- Ends the travel of a motor-driven lid at 85° open, and carries the magnets that report its angle.
- Datum: the lid's shaft. Angles are counted with the lid shut, 0° forward, 90° up; opening turns the shaft clockwise.
- Shaft: 11.96 mm, with a 3.6 mm cross hole along 90°.
- A fixed steel sleeve, 8 mm across, stands 26 mm from the axis at -47.9°.
- A disc magnet, 4 x 4 mm, must stand at 135° when shut, at 26 mm radius. Two switches at that radius, at 143° and 42°, stand 8° beyond the ends of its travel and trip on the edge of its field.
- A ring magnet, 20 x 12 x 3 mm, sits round the shaft on the switches' side.
- Worst torque: 4 N m from the motor plus 1.1 N m of wind.
- Five a year.

Both jobs lie in one plane, so the collar is a flat piece with two arms, laser-cut from 8 mm 6061-T6. Aluminium doesn't disturb the magnets' field.

The stop arm is 8 mm wide and stands at 55°. After 85° it is at -30°, where its flank touches the sleeve 24.7 mm from the axis. The force there is 5.1 / 0.0247 = 206 N; at the arm's root, 11.2 mm away, that bends it with 27 MPa.

The other arm stands at 135° and has a reamed 4.1 mm seat for the disc magnet. The 27 mm hub backs the whole ring magnet.

A clamped collar could creep and shift the stop. Two opposed M5 threads take dog-point screws into the shaft's cross hole instead, so torque goes through metal. They leave 1.5 mm on each side in the 8 mm plate.

The part in CadQuery (millimetres):

```python
"""Stop collar."""

import math
import cadquery as cq

SHAFT_D = 12
COLLAR_T = 8
COLLAR_R = 13.5
LUG_R = 26
LUG_W = 8
MAGNET_ANGLE = 135
LUG_ANGLE = 55
MAGNET_SEAT = 4.1


def polar(r, angle):
    return (r * math.cos(math.radians(angle)), r * math.sin(math.radians(angle)))


def radial_hole(d, z, length):
    """A hole from the axis out along +x, for a set screw."""
    return cq.Workplane("YZ", origin=(0, 0, z)).circle(d / 2).extrude(length)


MAGNET_AT, COLLAR_SCREW_ANGLE = polar(LUG_R, MAGNET_ANGLE), 90


def collar_blank():
    """Two arms: one carries the magnet to the end switches, the other meets the stop sleeve.
    The angle magnet is bonded on with a pole along the magnet's arm, so that the pole faces its sensor at half travel."""
    blank = cq.Workplane("XY").circle(COLLAR_R).extrude(COLLAR_T)
    for angle in (MAGNET_ANGLE, LUG_ANGLE):
        arm = (
            cq.Workplane("XY")
            .center(*polar(LUG_R / 2 + 2, angle))
            .slot2D(LUG_R - 2 + LUG_W, LUG_W, angle)
            .extrude(COLLAR_T)
        )
        blank = blank.union(arm)
    return blank


collar = (
    collar_blank()
    .cut(cq.Workplane("XY").circle(SHAFT_D / 2).extrude(COLLAR_T))
    .cut(cq.Workplane("XY").center(*MAGNET_AT).circle(MAGNET_SEAT / 2).extrude(COLLAR_T))
)
for angle in (COLLAR_SCREW_ANGLE, COLLAR_SCREW_ANGLE + 180):
    screw_hole = radial_hole(5, COLLAR_T / 2, COLLAR_R + 1)
    collar = collar.cut(screw_hole.rotate((0, 0, 0), (0, 0, 1), angle))

result = collar
```
